Twelve disc springs close a valve. They need a post on top of the aluminium piston that centres them and also carries the upper stop. Heights are from the piston's top face.

- Piston: central hub, 9.85 mm in diameter and 1.5 mm high. An M5 x 16 cap screw, head 8.5 mm across and 5 mm high, clamps your part and the piston to a rod whose thread starts at -2.
- Springs: 31.5 mm outside, 16.3 mm inside. The stack is 21 mm tall when shut and 18.5 mm when open, pressing with 1.25 to 1.9 kN.
- Stop: a plastic plug with a 9.1 mm shank, 6 mm long. Its 15.8 mm head rests at +22.5 and takes up to 2.85 kN.
- Lid above: 35.2 mm bore up to +23.5, then 18 mm.

Stroke 2.5 mm, 10,000 times, in air up to 120 °C. 300 a year.

Disc springs rub on their post and dig their edges into whatever carries them, and the piston below is aluminium. So post and flange are one piece of S7 tool steel, turned, hardened and ground.

The post is 16 mm in diameter, 0.3 mm under the discs' bore. The flange is 33 mm across and 1.5 mm thick. It lies flat on the piston, so the spring load passes straight through and doesn't bend it. Above it, 21 mm of post brings the top to +22.5, level with the shut stack.

A 10 mm recess centres the part on the hub. The screw's head sits at +6.5, which leaves 7.5 mm of thread in the rod. Above that, a 9 mm bore clears the head and takes the plug as a press fit. The stop's 2.85 kN comes down the tube's 137 mm² at 21 MPa.

CAD program (OpenSCAD, mm):

```openscad
// Spring guide.

$fn = 96;

EDGE = 0.3;  // broken edges
FINE_EDGE = 0.2;
HUB_D = 10;
HUB_H = 1.5;
HUB_RELIEF = 0.5;  // depth beyond the hub, and the chamfer in that corner
SCREW_SEAT = 6.5;
SCREW_CLEAR = 5.5;

// hard and ground, for the discs
GUIDE_D = 16;
GUIDE_BORE = 9;
GUIDE_FLANGE_D = 33;
GUIDE_FLANGE = 1.5;

DISCS = 12;
DISC_FITTED = 1.75;
STACK_L = DISCS * DISC_FITTED;
GUIDE_L = GUIDE_FLANGE + STACK_L;

// [radius, z] points of the turned outside, from below
GUIDE_OUT = [
    [GUIDE_FLANGE_D / 2 - FINE_EDGE, 0],
    [GUIDE_FLANGE_D / 2, FINE_EDGE],
    [GUIDE_FLANGE_D / 2, GUIDE_FLANGE - FINE_EDGE],
    [GUIDE_FLANGE_D / 2 - FINE_EDGE, GUIDE_FLANGE],
    [GUIDE_D / 2 + EDGE, GUIDE_FLANGE],
    [GUIDE_D / 2, GUIDE_FLANGE + EDGE],
    [GUIDE_D / 2, GUIDE_L - FINE_EDGE],
    [GUIDE_D / 2 - FINE_EDGE, GUIDE_L]
];

// [radius, z] points of the bore, from above
GUIDE_IN = [
    [GUIDE_BORE / 2 + FINE_EDGE, GUIDE_L],
    [GUIDE_BORE / 2, GUIDE_L - FINE_EDGE],
    [GUIDE_BORE / 2, SCREW_SEAT + FINE_EDGE],
    [GUIDE_BORE / 2 - FINE_EDGE, SCREW_SEAT],
    [SCREW_CLEAR / 2, SCREW_SEAT],
    [SCREW_CLEAR / 2, HUB_H + HUB_RELIEF],
    [HUB_D / 2 - HUB_RELIEF, HUB_H + HUB_RELIEF],
    [HUB_D / 2, HUB_H],
    [HUB_D / 2, EDGE],
    [HUB_D / 2 + EDGE, 0]
];

module make_sleeve(outside, inside) {
    rotate_extrude()
        polygon(concat(outside, inside));
}

make_sleeve(GUIDE_OUT, GUIDE_IN);
```
